Eight of these ribs brace the arms of a small quadcopter, 2,400 a year, and students fit and remove them without tools. Measured from the rib's middle slot on the underside of a 1.5 mm deck, with x outward, the deck has slots 1.6 mm wide at x = −31.8 to −25.04, −3.96 to 4.8 and 19.85 to 29 mm, square at −25.04 and −3.96 mm, the other ends round and reaching 0.5 mm further; a 1.5 mm ring lies with its top face 30 mm lower, with a like slot, square at its outer end, at −31.8 to −25.64 mm and its outer edge at −20.37 mm; the floor is 36 mm down, and a motor screw's head begins at 35.6 mm. The motor, centred at x = 45 mm, lifts the deck over each rib with 2 N, the ring pulls back with about 4.5 N, and no joint may rattle.

With no tools allowed, the rib has to be its own fastener. It is milled from 1.5 mm PA6-GF30, stiff enough for a truss and springy enough to snap.

The outer hook's throat is cut at 7°, so the rib enters at a slant and then swings up. The middle tab's back is a wedge, and the inner tab an arrow head. They stand 21.00 mm apart and grip 21.08 mm of deck. Below, a solid toe and the flank of the round foot grip the ring's rim, also 0.08 mm tight. Arches thin the 4.5 mm chords to 2.1 mm above and 1.7 mm below, so that they bend as each joint clicks.

The foot, 7 mm in radius, reaches the floor. From it a straight 3 mm stay rises at 36° to the tip, which ends at 35 mm, short of the screw head. The motor pulls from beyond the tip, at 45 mm, and the stay's centre line passes 21.6 mm from the deck at the middle tab, so the stay carries about 2 × 45 / 21.6 = 4.2 N in tension: 0.9 MPa, under 1 MPa.

CAD program (FreeCAD, mm):

```python
"""Rib."""

import math
import FreeCAD as App
import Part
from FreeCAD import Vector

SHEET = 1.5                 # every plate and rib is routed from this one thickness
SLOT_W = SHEET + 0.1        # slots and hook throats; SHEET is set to each lot as measured
GRIP = 0.04                 # interference at each face that locates a rib: 0.08 between a wedge and its dovetail
LAND = 0.5                  # each wedge ends in a flat this high, which bears when it is home
RELIEF_R = 0.8              # reliefs and inside corners take a 1.5 mm cutter
LEAD_IN = 0.5               # chamfer on tabs and on the mouths of their slots
BAR_ROOT = 37               # the ribs stand under the deck's bars; two bars meet this far from the frame's centre, midway between two arms
BAR_ANGLE = 55              # from there to the pad, closing on the arm by 10 degrees
BAR_CLOSING = math.sin(math.radians(BAR_ANGLE - 45))
APEX_ALONG = BAR_ROOT * math.sin(math.radians(45)) / BAR_CLOSING        # an arm's two bars would meet so far from their roots,
APEX_R = BAR_ROOT * math.sin(math.radians(BAR_ANGLE)) / BAR_CLOSING     # and so far from the centre
RING_FLATS = 120            # across the straight sides, and across the hollow ones under the arms
RING_SIDE_R = APEX_R - RING_FLATS / 2       # struck from the bars' apex, so that the edge is square to both ribs
RIB_AT = 56.5               # the middle tab, along the bar from its root
RIB_BACK, RIB_DEPTH = -35.5, 36
RIB_TIP = 35                # ends short of the M2 screw heads under the pad
RING_DROP = 30              # the ring's seat below the main plate
CHORD = 4.5                 # top and bottom chords
STAY_W, STAY_ANGLE = 3, 36  # the straight stay from foot to tip
FOOT_R = 7                  # the round foot is the ring's wedge; its flank bears on the ring's edge
FLANK_X = APEX_ALONG - RING_SIDE_R - RIB_AT - GRIP
FOOT_X = FLANK_X + math.sqrt(FOOT_R ** 2 - (RING_DROP + LAND + FOOT_R - RIB_DEPTH) ** 2)
COLUMN_X, COLUMN_W = -29.3, 3.3             # the bowed inner column, at half height
COLUMN_BACK_R, COLUMN_FRONT_R = 16, 34
STRUT_CENTRE, STRUT_R, STRUT_W = (-36, 7), 36.3, 3.2    # the curved strut from foot to middle tab
RIB_CORNER_R, RIB_BLEND_R, RIB_END_R = 3, 7, 0.6
SWING = 7                   # degrees; a rib is hooked in at this slant, and its tip and its hook's throat fall by as much
TAB_L, TAB_H = 8, 3         # middle tab: its back takes the truss's thrust
TAB_WEDGE = 25              # degrees; the slope of that back
OUTER_BACK, OUTER_SEAT = 23, 29             # outer hook: the pad's lift hangs on it, and the rib swings about its seat
HOOK_NOSE = 3               # its reach over the plate; the slot is as much longer behind it
OUTER_H, OUTER_RAKE, OUTER_R = 4.5, 1, 1.5
INNER_BACK, INNER_SEAT = -31, -25           # inner tab: its arrow head keeps the rib's inner end against the plate
HORN_FOOT, HORN_X, HORN_H = -28.5, -26, 6   # the arrow head; its spring is the top chord
HORN_BARB, HORN_CREST = 0.4, 3.5            # its dovetail leans so far over the plate, at this height
TOE_BACK = -34.5            # the shoulder that the ring seats against
PEG_BACK, PEG_FRONT, PEG_H = -31, -25.6, 4  # the toe's tab, through the ring
PEG_BARB, PEG_POINT = 0.3, 0.8              # its dovetail under the ring
PEG_RAMP = 20               # degrees; the dovetail's slope, steep enough to catch the rim's tumbled edge
ARCH_UNDERCUT = 2.3         # an arch in front of each dovetail lets its chord spring; it reaches under the tab, whose neck springs too
HORN_ARCH_L, HORN_ARCH_H = 6, 2.4           # under the bar, from the arrow head's front
TOE_ARCH_H = 2.8            # over the ring's rim, from toe to foot


def polar(length, angle, start=(0, 0)):
    """The point at that length and angle from start."""
    return start[0] + length * math.cos(math.radians(angle)), start[1] + length * math.sin(math.radians(angle))


def lines(*points):
    """The straight edges from point to point."""
    return Part.makePolygon([Vector(x, y, 0) for x, y in points]).Edges


def arc(*points):
    """The arc through three points, as a list of one edge."""
    return [Part.Arc(*[Vector(x, y, 0) for x, y in points]).toShape()]


def plate(edges):
    """The sheet inside a closed outline."""
    return Part.Face(Part.Wire(edges)).extrude(Vector(0, 0, SHEET))


def fillet(shape, radius, *points):
    """The shape with its upright edges at these points rounded."""
    middles = [Vector(x, y, SHEET / 2) for x, y in points]
    edges = [e for e in shape.Edges if any(e.CenterOfMass.distanceToPoint(m) < 1e-3 for m in middles)]
    return shape.makeFillet(radius, edges)


def on_circle(centre, radius, y):
    """The point at height y on the right half of a circle."""
    return centre[0] + math.sqrt(radius ** 2 - (y - centre[1]) ** 2), y


def on_stay(inset, y):
    """The point at height y on the line that runs inset above the stay's lower edge."""
    x0, y0 = polar(FOOT_R - inset, STAY_ANGLE - 90, (FOOT_X, FOOT_R - RIB_DEPTH))
    return x0 + (y - y0) / math.tan(math.radians(STAY_ANGLE)), y


def rib_windows():
    """The two openings of the truss, one on each side of its curved strut."""
    top, middle, sill = -CHORD, -RING_DROP / 2, CHORD - RING_DROP
    heights = (top, middle, sill)
    column = [on_circle((COLUMN_X + COLUMN_W - COLUMN_FRONT_R, middle), COLUMN_FRONT_R, y) for y in heights]
    strut_back = [on_circle(STRUT_CENTRE, STRUT_R, y) for y in heights]
    strut_front = [on_circle(STRUT_CENTRE, STRUT_R + STRUT_W, y) for y in heights]
    stay = [on_stay(STAY_W, y) for y in heights]

    inner = plate(arc(*column) + lines(column[2], strut_back[2]) + arc(*reversed(strut_back)) + lines(strut_back[0], column[0]))
    outer = plate(arc(*strut_front) + lines(strut_front[2], stay[2], stay[0], strut_front[0]))
    windows = []
    for window, left, right in ((inner, column, strut_back), (outer, strut_front, stay)):
        window = fillet(window, RIB_BLEND_R, right[2])
        windows.append(fillet(window, RIB_CORNER_R, left[2], left[0], right[0]))
    return windows


def outer_hook():
    """The hook at the pad's edge. Its throat, cut at the slant of the swing, takes the plate freely; swung level, the nose pinches it."""
    nose, land = OUTER_SEAT + HOOK_NOSE, SHEET - GRIP
    top_back, top_front = (OUTER_BACK + OUTER_RAKE, OUTER_H), (nose, OUTER_H)
    hook = plate(lines((OUTER_BACK, 0), (OUTER_SEAT, 0), (OUTER_SEAT, land), (nose, land), top_front, top_back, (OUTER_BACK, 0)))
    hook = fillet(hook, OUTER_R, top_back, top_front)
    throat = plate(lines((0, 0), (HOOK_NOSE, 0), (HOOK_NOSE, SLOT_W), (0, SLOT_W))
                   + arc((0, SLOT_W), (-SLOT_W / 2, SLOT_W / 2), (0, 0)))
    throat.rotate(Vector(0, 0, 0), Vector(0, 0, 1), -SWING)
    throat.translate(Vector(OUTER_SEAT, 0, 0))
    return hook.cut(throat)


def middle_tab():
    """The wedge: its back slopes down to a flat at the root."""
    back, front = -TAB_L / 2, TAB_L / 2
    return plate(lines((back, 0), (front, 0), (front, TAB_H - LEAD_IN), (front - LEAD_IN, TAB_H),
                       (back + (TAB_H - LAND) * math.tan(math.radians(TAB_WEDGE)), TAB_H), (back, LAND), (back, 0)))


def inner_tab():
    """A plain tab with an arrow head. Its front bears on the slot's end, and leans out above the plate as a dovetail."""
    tab = plate(lines((INNER_BACK, 0), (INNER_SEAT, 0), (INNER_SEAT, SLOT_W), (INNER_SEAT + HORN_BARB, HORN_CREST), (HORN_X, HORN_H),
                      (HORN_FOOT, TAB_H), (INNER_BACK + LEAD_IN, TAB_H), (INNER_BACK, TAB_H - LEAD_IN), (INNER_BACK, 0)))
    return fillet(tab, RELIEF_R, (INNER_SEAT, SLOT_W), (HORN_X, HORN_H), (HORN_FOOT, TAB_H))


def toe_peg():
    """The solid tab under the column. Its front bears on the slot's end; right below the ring it leans out as a dovetail, sooner and faster than the foot draws back, so the rim is caught even without preload."""
    seat, bottom, front = -RING_DROP - SHEET, -RING_DROP - PEG_H, PEG_FRONT + PEG_BARB
    root, crest = (PEG_FRONT, seat), (front, seat - PEG_BARB / math.tan(math.radians(PEG_RAMP)))
    peg = plate(lines(root, (PEG_FRONT, -RING_DROP), (PEG_BACK, -RING_DROP), (PEG_BACK, bottom),
                      (front - PEG_POINT, bottom), (front, bottom + PEG_POINT), crest, root))
    return fillet(peg, RELIEF_R, root, (PEG_BACK, bottom))


def arch(length, rise):
    """The relief that makes a snap's spring. From the root of the tab's front it runs that length along x and rises into the chord; its round end undercuts the tab."""
    r = abs(rise) / 2
    start, end = r - ARCH_UNDERCUT, length - r
    bend = math.sqrt(0.5)
    return plate(lines((start, 0), (length, 0), (length, rise / 2))
                 + arc((length, rise / 2), (end + r * bend, rise / 2 * (1 + bend)), (end, rise))
                 + lines((end, rise), (start, rise))
                 + arc((start, rise), (-ARCH_UNDERCUT, rise / 2), (start, 0)))


foot = (FOOT_X, FOOT_R - RIB_DEPTH)
heel = polar(FOOT_R, STAY_ANGLE - 90, foot)
tip_top = (RIB_TIP, (OUTER_SEAT - RIB_TIP) * math.tan(math.radians(SWING)))
tip_bottom = (RIB_TIP, heel[1] + (RIB_TIP - heel[0]) * math.tan(math.radians(STAY_ANGLE)))
waist = -RING_DROP / 2
column_centre = COLUMN_X - COLUMN_BACK_R
column_top = (RIB_BACK, waist + math.sqrt(COLUMN_BACK_R ** 2 - (RIB_BACK - column_centre) ** 2))
column_bottom = (TOE_BACK, waist - math.sqrt(COLUMN_BACK_R ** 2 - (TOE_BACK - column_centre) ** 2))
flank = (FLANK_X, -RING_DROP - LAND)

truss = plate(lines(column_bottom, (TOE_BACK, -RING_DROP), (FLANK_X, -RING_DROP), flank)
              + arc(flank, (FOOT_X, -RIB_DEPTH), heel)
              + lines(heel, tip_bottom, tip_top, (OUTER_SEAT, 0), (RIB_BACK, 0), column_top)
              + arc(column_top, (COLUMN_X, waist), column_bottom))
truss = fillet(truss, RIB_END_R, (RIB_BACK, 0), column_top, column_bottom, (TOE_BACK, -RING_DROP), tip_bottom, tip_top)
truss = truss.cut(rib_windows())

rib = truss.fuse([outer_hook(), middle_tab(), inner_tab(), toe_peg()]).removeSplitter()
roots = [(OUTER_BACK, 0), (TAB_L / 2, 0), (INNER_BACK, 0), (PEG_BACK, -RING_DROP)]  # these lie inside their slots
rib = fillet(rib, RELIEF_R, *roots)

# reliefs where a square edge of the plate or the ring seats in a corner
rib = rib.cut([
    Part.makeCylinder(RELIEF_R, SHEET, Vector(-TAB_L / 2 - RELIEF_R, 0, 0)),
    arch(HORN_ARCH_L, -HORN_ARCH_H).translated(Vector(INNER_SEAT, 0, 0)),
    arch(FLANK_X - PEG_FRONT, TOE_ARCH_H).translated(Vector(PEG_FRONT, -RING_DROP, 0)),
])

result = rib.removeSplitter()
Part.show(result)
```
